Design the track belt of a 165 g indoor toy tank.

- It runs round two equal wheels, 80 mm apart, with smooth seats 32.8 mm across and no tensioner.
- Each wheel has two flanges, 36.4 mm across and 7.4 mm apart.
- One wheel drives. The floor takes up to 0.6 N from each belt, and the belt must still pass that when it is dusty, with friction on the seat down to 0.3, and after its tension has relaxed by a quarter. Clean, the friction is about 0.5.
- If a child holds it, it must slip on the seat before the pull reaches 2.9 N, where the motor stalls.
- It is put on by hand, over the flanges, after the wheels are fixed.
- It should look like a tank track.
- Yearly need: 200,000.

With no tensioner, the belt's own stretch must make the grip, so length and section matter most. It is pressed as a closed loop in EPDM of 70 Shore A: no joint, and elastic enough to go over the flanges.

The loop is moulded 1.1 mm smaller in radius than the seats, which stretches it by 2.6 %. The band is 7 x 1.7 mm. With a modulus of about 5.5 MPa that gives 11.9 x 5.5 x 0.026 = 1.7 N a run. Over half a turn at friction 0.5 it passes 2.2 N, so a held belt slips before the motor stalls. At friction 0.3, relaxed by a quarter and moulded 0.7 % long, it still passes 0.8 N.

At 7 mm wide it has 0.2 mm of room at each flange. Lugs 1.2 mm high run from edge to edge inside and rest on the seats. Outside, 74 shallow grooves at a pitch of 3.7 mm make the track pattern.

CAD program (CadQuery, mm):

```python
"""Belt."""

import math
import cadquery as cq

AXLE_X = 40
AXLE_Z = 18.5
BELT_WIDE = 7
BELT_PADS = 74
BELT_PAD, BELT_BAND, BELT_LUG = 0.3, 1.7, 1.2

back, inside = AXLE_Z - BELT_PAD, AXLE_Z - BELT_PAD - BELT_BAND
loop, places = 4 * AXLE_X + 2 * math.pi * AXLE_Z, []
for k in range(BELT_PADS // 2):  # a place lies on the line of the axles, and its y points outward
    run = loop * k / BELT_PADS
    if run <= 2 * AXLE_X:
        place = cq.Location((run - AXLE_X, 0, 0))
    else:
        place = cq.Location((AXLE_X, 0, 0), (0, 0, 1), -math.degrees((run - 2 * AXLE_X) / AXLE_Z))
    places += [place, cq.Location((0, 0, 0), (0, 0, 1), 180) * place]


def around(points):
    """The profile as a bar across the belt, at every place."""
    bar = cq.Workplane("XY").polyline(points).close().extrude(BELT_WIDE / 2, both=True).val()
    return cq.Workplane("XY").pushPoints(places).eachpoint(lambda place: bar.moved(place))


# grooves between the pads
grooves = around([(-0.2, back), (0.2, back), (0.45, AXLE_Z + 0.1), (-0.45, AXLE_Z + 0.1)])
# lugs, from edge to edge
lugs = around([(-0.4, inside - BELT_LUG), (0.4, inside - BELT_LUG), (1, inside + 0.1), (-1, inside + 0.1)])

belt = (
    cq.Workplane("XY")
    .slot2D(2 * AXLE_X + 2 * AXLE_Z, 2 * AXLE_Z)
    .slot2D(2 * AXLE_X + 2 * inside, 2 * inside)
    .extrude(BELT_WIDE / 2, both=True)
    .cut(grooves)
    .union(lugs)
)

result = belt
```
